Two of these close the ends of a magnet rotor, one at each end, and give the balancer metal to remove.

- Seat: steel shaft, 30.03 mm in diameter.
- One face lies against the magnets, which are 34.5 mm across under a fibre band of 36 mm.
- Room: the surrounding stator has a 37 mm bore; at the front end a shaft shoulder stands 8 mm from the magnets.
- The ring must not give the magnets' field a short cut from pole to pole.
- Speed 25,000 rpm; the rotor may run 80 K above room temperature.
- It must stay tight without a key or screw. The second ring goes on after the magnets are bonded, and they must not see more than 150 °C.
- 600 a year.

The ring has to be non-magnetic, so it is turned from 316 stainless bar. A magnetic steel ring would bridge the poles at the magnets' ends.

A 30.00 mm bore on the 30.03 mm seat is a shrink fit. Warmed to 135 °C the bore opens by 30 × 16e-6 × 115 = 0.055 mm, enough to slide on, and the magnets stay below their limit. In service the stainless grows more than the shaft, by about 0.01 mm at 80 K. Spinning opens it by another 0.003 mm, so more than half of the grip remains.

The outside is 36 mm, flush with the band, and leaves 0.5 mm to the stator. The ring is 8 mm long, to fill the space between shoulder and magnets, and 3 mm thick, which leaves the balancer metal to remove. Both edges have 0.4 mm chamfers, so either end can lead.

CAD program (CadQuery, mm):

```python
"""Balance ring."""

import cadquery as cq

EDGE = 0.4  # chamfer on turned edges

ROTOR_D = 30
BALANCE_L = 8
BAND_D = 36

result = (
    cq.Workplane("XY")
    .circle(BAND_D / 2)
    .circle(ROTOR_D / 2)
    .extrude(BALANCE_L)
    .edges("%CIRCLE")
    .chamfer(EDGE)
)
```
